Two small drive wheels of a floor toy share one axle in a round turret; this piece closes the turret from below and keeps the axle in. Take the axle's middle as datum, 8 mm above the floor. The turret's upper part ends at that height, is 29.5 mm across above a 33 mm rim and offers pilot holes for 2.2 mm screws 10.2 mm fore and aft. The axle's ends are 2 mm thick and reach 13 mm to each side. The wheels, 16 mm across and 4 mm wide, stand 7.8 mm to each side. One carries bevel teeth, 10.3 mm across, from 2.9 to 5.8 mm off the middle. All this swivels in a 30.3 mm hole. The toy's weight passes above the axle, so only about 1 N of thrust and the wheels' own weight act here. Floor dust is normal. 100,000 are needed a year.

The cap is the lower half of the axle's bearings, so I mould it in acetal and close each 2.2 mm bore with a solid block outside the wheel. It is a cup 29.5 mm across with a 1.3 mm floor, which lies 2.4 mm above the ground. The wheels pass through windows of 4.45 x 15 mm, which leave about 0.2 mm beside each wheel and keep most fluff out. The bevel teeth reach 5.1 mm below the axle, but the floor's inner face is only 4.3 mm below it. A local blister gives them room. Its 1 mm skin still clears the ground by 1.5 mm, whereas lowering the whole floor would cost clearance everywhere. Two pillars carry the screws, with their heads sunk in wells so that nothing drags.

CAD program (build123d, mm):

```python
"""Turret cap. The origin is on the floor, 8 mm below the axle's middle; x runs along the axle toward the toothed wheel, y aft and z up."""

import math
from build123d import *

CAP_WALL = 1.3
PIN_DRAFT = 0.6
SMALL = dict(d=2.2, length=6.5, head=4.2, high=1.83, pilot=1.75, boss=4.4, well=4.9)
TURRET_D = 29.5
TURRET_Z = (2.4, 19)
AXLE_Z = 8
WHEEL_X = 7.8
WHEEL_W = 4
AXLE_L = 26
RUN_D = 2.2
TURRET_SCREWS = [(0, 10.2), (0, -10.2)]
BLISTER_X, BLISTER_W, BLISTER_Z, BLISTER_WALL = (2.4, 5.8), 7.4, 1.5, 1  # room in the cap for the wheel's bevel teeth


def tan(angle):
    return math.tan(math.radians(angle))


def at_y(y):
    """A sketch plane at y whose x and y are the product's x and z; it looks forward."""
    return Plane.XZ.offset(-y)


def pad(x, z, y0, y1, radius=0.0, draft=PIN_DRAFT, edge=0.0):
    """A block over the ranges x and z that starts at y0 and tapers toward y1, where its edge may be rounded."""
    with BuildPart() as part:
        for y in (y0, y1):
            lean = abs(y - y0) * tan(draft)
            with BuildSketch(at_y(y)), Locations((sum(x) / 2, sum(z) / 2)):
                sizes = abs(x[1] - x[0]) - 2 * lean, abs(z[1] - z[0]) - 2 * lean
                RectangleRounded(*sizes, radius) if radius else Rectangle(*sizes)
        loft(ruled=True)
        if edge:
            fillet(part.faces().sort_by(Axis.Y)[0 if y1 < y0 else -1].edges(), edge)
    return part.part


def block(x, y, z0, z1, radius=0.0, draft=PIN_DRAFT, edge=0.0):
    """A block over the ranges x and y that starts at z0 and tapers toward z1."""
    return pad(x, y, -z0, -z1, radius, draft, edge).rotate(Axis.X, -90)


def about(middle, size):
    return middle - size / 2, middle + size / 2


def cone(start, end, d, draft):
    run = Vector(end) - Vector(start)
    plane = Plane(start, z_dir=run)
    if not draft:
        return Solid.make_cylinder(d / 2, run.length, plane)
    return Solid.make_cone(d / 2, d / 2 + run.length * tan(draft), run.length, plane)


def pins_z(spots, z0, z1, d, draft=PIN_DRAFT):
    """Bosses or core pins along z at (x, y): d across at z0, growing toward z1."""
    return [cone((x, y, z0), (x, y, z1), d, draft) for x, y in spots]


def spun(points, axis=Axis.Z, curve=(), back=False):
    """A body of revolution about X or Z from (place along the axis, radius) corners, closed by a curve if one is given."""
    with BuildPart() as part:
        with BuildSketch(Plane.XY if axis == Axis.X else Plane.ZY):
            with BuildLine():
                Polyline(points, close=not curve)
                if curve:
                    Spline(points[-1], *curve, points[0])
            make_face()
        revolve(axis=axis)
    return part.part.mirror(Plane.XZ) if back else part.part


def both(shape):
    """A feature and its twin on the turret's other side."""
    return [shape, shape.mirror(Plane.YZ)]


BEARING_X = WHEEL_X + WHEEL_W / 2 + 0.3


def axle_bore():
    return cone((-AXLE_L / 2 - 0.2, 0, AXLE_Z), (AXLE_L / 2 + 0.2, 0, AXLE_Z), RUN_D, 0)


r, low, wall = TURRET_D / 2, TURRET_Z[0], CAP_WALL
with BuildPart() as part:
    add(spun([(low, 0), (low, r - 0.7), (low + 0.6, r - 0.1), (AXLE_Z, r), (AXLE_Z, r - wall - 0.1), (low + wall, r - wall - 0.2), (low + wall, 0)]))
    add(both(block((BEARING_X, r - 0.8), about(0, 4), AXLE_Z, low + 1, draft=-PIN_DRAFT)))
    add(block((BLISTER_X[0] - BLISTER_WALL, BLISTER_X[1]), about(0, BLISTER_W + 2 * BLISTER_WALL), low + 0.5, BLISTER_Z, 0.8, 2))
    add(block((BLISTER_X[0], WHEEL_X), about(0, BLISTER_W), low + wall + 0.1, BLISTER_Z + BLISTER_WALL, draft=2), mode=Mode.SUBTRACT)
    add(pins_z(TURRET_SCREWS, AXLE_Z, low + 1, SMALL["well"] + 2.2))
    add(both(block(about(WHEEL_X, WHEEL_W + 0.45), about(0, 15), 0, low + wall + 0.1, draft=0)), mode=Mode.SUBTRACT)
    add([axle_bore(), *pins_z(TURRET_SCREWS, AXLE_Z - wall, 0, SMALL["well"] - 0.2, 1), *pins_z(TURRET_SCREWS, 5, 9, SMALL["d"] + 0.2, 0)], mode=Mode.SUBTRACT)

result = part.part
```
